Front wall and sides of a shallow electrics cabinet on a cleaning machine's back. Datum: mid-plane x, ground z.

- Stands on a plate at z 132, in a recess 394 wide above z 243. Cabinet roof: z 713. Outside depth to the rear panel: 68.
- Frame, in front: M6 at x ±113, z 270/410/548.
- Rear panel: M5 at x ±184, z 432/566/660/700. Latches: M4 at x ±184, z 474/492.
- Console: M5 at x ±159, z 546/686; an upper screw pulls up to 550 N.
- Computer: M4, ±50 by ±55 about (−76, 640).
- Circuit board about (74, 622): M3 at x −60/0/60, z ±45, and (±60, 75).
- Pipe, 38 across, at (−68, 465), with M5 31 above and below.
- Cable grommets, 40 across: (72, 470), (−60, 530).
- Lever, 5 thick, at x 0, sweeping z 390 to 427. Its lugs, and its actuator's at z 550 (500 N), are welded on.
- Splashes; 400 yearly.

One sheet of 2 mm S235 with four bends makes wall, sides and lips, so the cabinet has no corner seams. It is 388 wide, which leaves 3 mm each side in the recess. A tongue 240 wide runs down to the plate at z 132. Bare S235 would rust from the splashes, so the welded part is painted.

The lips, 45 wide, bring the rear panel's screws and the console's onto one face. Two millimetres hold only 2.5 turns of M5, so the threaded places are holes for clinch nuts, and for clinched standoffs under the board. The M6 places are plain 6.6 holes.

The lever passes a slot 6 wide, from z 383 to 435. Three larger windows are cut in the wall. Laser and brake need no tool of their own, which suits 400 a year.

The upper console screws sit 33 mm from the side wall. At 550 N one of them would bend a plain lip with 18 N m, partly shared by the panel. Spread at 45 degrees, and cut short by the lip's upper end, that works on 57 mm of lip: some 480 N/mm², and still 240 if the panel takes half, where S235 yields at 235. So each of these screws has two ribs of the same 2 mm sheet, 40 wide and 64 deep, welded to lip, side and wall 6 mm above and below its centre. A single rib would take all 550 N at 6 mm: 3.3 N m on 12 mm of lip, or some 410 N/mm². With two, each takes 275 N, and the lip sees 206 at most, without the panel's help. The welds lie on the faces away from the screw, and stop short of the nut for the panel's top screw. That place needs a load test.

CAD program (CadQuery, mm):

```python
"""Bulkhead. The rear cabinet's front wall, sides and lips. x and z are the brief's; y runs forward, and the wall's front face lies at y = -343."""

import cadquery as cq


def pair(u):
    return (u, -u)


def grid(us, vs):
    return [(u, v) for v in vs for u in us]


def about(centre, spots):
    return [(centre[0] + u, centre[1] + v) for u, v in spots]


CLEAR = {3: 3.4, 4: 4.5, 5: 5.5, 6: 6.6, 8: 9}
CLINCH_HOLE = {3: 4.2, 4: 5.4, 5: 6.4, 6: 8.7}
REAR = -413  # the rear panel's outer face
FLOOR_Z = 132  # top of the plate on which the wall stands
SILL_Z = 243
INLET_X = -68
INLET_Z = 465
HOSE_BORE = 38
LATCH_X = 184
LATCH_SCREW_Z = (474, 492)
THIN = 2
BULKHEAD_Y, CABINET_HALF, CABINET_TOP, LIP_X = -343, 194, 715, 149
CABINET_SCREWS = grid(pair(113), (270, 410, 548))
LEVER_Z = 412
BOARD_AT = (74, 622)
BOARD_HOLES = [*grid((-60, 0, 60), pair(45)), *grid(pair(60), [75])]
COMPUTER_AT, COMPUTER_HOLES = (-76, 640), grid(pair(50), pair(55))
PANEL_SCREWS, CONSOLE_SCREWS = grid(pair(184), (432, 566, 660, 700)), grid(pair(159), (546, 686))
RIB_GAP, RIB_CORNER = 6, 3  # from an upper console screw's centre to the rib above or below it; the ribs' corners are cut clear of the bends
INLET_SCREWS = [(INLET_X, INLET_Z + v) for v in pair(31)]
HARNESS_HOLES, HARNESS_D = [(72, 470), (-60, 530)], 40

lip = REAR + THIN
height = CABINET_TOP - SILL_Z - 8

# wall, sides and lips, bent from one sheet
part = (
    cq.Workplane("XY", origin=(0, lip, SILL_Z + 3))
    .box(2 * CABINET_HALF, BULKHEAD_Y - lip, height, centered=(True, False, False))
    .edges("|Z")
    .fillet(2 * THIN)
    .faces("|Z")
    .shell(-THIN)
)
part = part.cut(
    cq.Workplane("XY", origin=(0, lip, SILL_Z + 3))
    .box(2 * LIP_X, THIN, height, centered=(True, False, False))
)

# two ribs at each upper console screw, welded to lip, side and wall
rear, front, side, screw_z = lip + THIN, BULKHEAD_Y - THIN, CABINET_HALF - THIN, CONSOLE_SCREWS[-1][1]
for z in (screw_z + RIB_GAP, screw_z - RIB_GAP - THIN):
    rib = (
        cq.Workplane("XY", origin=(LIP_X + 3, rear, z))
        .box(side - LIP_X - 3, front - rear, THIN, centered=False)
        .edges("|Z and >X")
        .chamfer(RIB_CORNER)
    )
    part = part.union(rib).union(rib.mirror("YZ"))

# the wall's foot
part = part.union(
    cq.Workplane("XY", origin=(0, BULKHEAD_Y - THIN, FLOOR_Z))
    .box(240, THIN, SILL_Z + 3 - FLOOR_Z, centered=(True, False, False))
)

wall = cq.Workplane("XZ", origin=(0, BULKHEAD_Y, 0))
windows = (
    cq.Sketch()
    .push([(0, 290)])
    .rect(150, 120)
    .reset()
    .push(grid(pair(155), [400]))
    .rect(44, 250)
    .reset()
    .vertices()
    .fillet(15)
)
lever_slot = cq.Sketch().push([(0, LEVER_Z - 3)]).rect(6, 52).reset().vertices().fillet(2)
part = part.copyWorkplane(wall).placeSketch(windows).cutBlind(THIN)
part = part.copyWorkplane(wall).placeSketch(lever_slot).cutBlind(THIN)

for spots, d in (
    ([(INLET_X, INLET_Z)], HOSE_BORE + 2),
    (INLET_SCREWS, CLINCH_HOLE[5]),
    (CABINET_SCREWS, CLEAR[6]),
    (HARNESS_HOLES, HARNESS_D),
    (about(BOARD_AT, BOARD_HOLES), CLINCH_HOLE[3]),
    (about(COMPUTER_AT, COMPUTER_HOLES), CLINCH_HOLE[4]),
):
    part = part.copyWorkplane(wall).pushPoints(spots).circle(d / 2).cutBlind(THIN)

lips = cq.Workplane("XZ", origin=(0, lip, 0))
for spots, d in (
    (PANEL_SCREWS + CONSOLE_SCREWS, CLINCH_HOLE[5]),
    (grid(pair(LATCH_X), LATCH_SCREW_Z), CLINCH_HOLE[4]),
):
    part = part.copyWorkplane(lips).pushPoints(spots).circle(d / 2).cutBlind(-THIN)

result = part
```
